Two people lift a 55 kg ceiling unit into place by four handles on its top, one hand in each, so every handle carries about 135 N, and 250 N when the load jerks. Each sits on a flat sheet top over two M6 threads 120 mm apart, on a line 27.5 mm in from the unit's edge, which it may not overhang because another unit can stand alongside, and it can rise up to 94 mm above the top. Fitters tighten it from above with a hex key, the surface is wiped with 70% isopropanol at 5 to 40 °C, and the yearly need is 8,000.

At 8,000 a year a mould pays, and glass-filled PA6 gives a stiff grip that stands isopropanol. The handle is a bow 140 mm long, 24 mm wide and 40 mm high. The opening under the grip is 100 x 26 mm, enough for four fingers.

The grip is cored from below to a 4 mm top and walls of about 3.5 mm, with three cross ribs. A solid grip 14 mm thick would sink and cool slowly. Taken as a beam on its two screws with the whole jerk at the middle, it sees 250 x 120/4 = 7,500 N·mm over about 280 mm³, or 27 MPa. That is well within the material's strength.

The screws go down through wells in the feet and clamp a 4 mm floor, so their heads lie deep below the grip. The wells open upward, and the arch and pockets open downward. With 1° of draft everything leaves a plain two-part mould without slides. The grip's upper long edges are rounded at 3 mm for the hand. But the fingers lift on its underside, and there plain walls and ribs would end in sharp edges, with the mould's parting line along the outer two. So all these lower edges are rounded at 1 mm, and the outer rounds run on down the inner edges of the feet. The parting line runs 1 mm higher along the grip and down the middle of the rounds on the feet, and the mould still needs no slides.

The part in CadQuery (millimetres):

```python
"""Handle."""

import math

import cadquery as cq

M6_HOLE = 6.6
HANDLE_PITCH = 120
HANDLE_L, HANDLE_W, HANDLE_H, GRIP_H, HANDLE_FLOOR, DRAFT = 140, 24, 40, 14, 4, 1
FEET = [(-HANDLE_PITCH / 2, 0), (HANDLE_PITCH / 2, 0)]


def holes(points, d):
    return cq.Workplane("XY").pushPoints(points).circle(d / 2).extrude(HANDLE_H)


def handle_outside():
    return (
        cq.Workplane("XY")
        .rect(HANDLE_L, HANDLE_W)
        .extrude(HANDLE_H, taper=DRAFT)
        .edges("|Y")
        .edges(">Z")
        .fillet(10)
        .edges()
        .filter(lambda e: e.Center().z > 1 and abs(e.Center().y) > 1)
        .fillet(3)
    )


def handle_wells():
    outline = cq.Sketch().push(FEET).rect(14, 16).reset().vertices().fillet(3)
    return (
        cq.Workplane("XY", origin=(0, 0, HANDLE_FLOOR))
        .placeSketch(outline)
        .extrude(HANDLE_H, taper=-DRAFT)
        .faces("<Z")
        .edges()
        .fillet(0.8)
    )


under = HANDLE_H - GRIP_H
foot = HANDLE_PITCH - HANDLE_L / 2
top = foot - under * math.tan(math.radians(DRAFT))
arch = (
    cq.Workplane("XZ")
    .polyline([(-foot, 0), (foot, 0), (top, under), (-top, under)])
    .close()
    .extrude(HANDLE_W, both=True)
    .edges("|Y")
    .edges(">Z")
    .fillet(8)
)

# the grip is cored between three ribs
core_outline = cq.Sketch().rarray(25.2, 1, 4, 1).rect(23.5, 16.5).reset().vertices().fillet(2)
cores = (
    cq.Workplane("XY", origin=(0, 0, under / 2))
    .placeSketch(core_outline)
    .extrude(HANDLE_H - HANDLE_FLOOR - under / 2, taper=DRAFT)
    .faces(">Z")
    .edges()
    .fillet(1)
)

result = (
    handle_outside()
    .cut(arch)
    .cut(cores)
    # the fingers lift on the lower edges; their rounds run on through the arch's corners
    .edges()
    .filter(lambda e: abs(e.Center().z - under) < 0.01 and abs(e.Center().x) < 40)
    .fillet(1)
    .cut(handle_wells())
    .cut(holes(FEET, M6_HOLE))
)
```
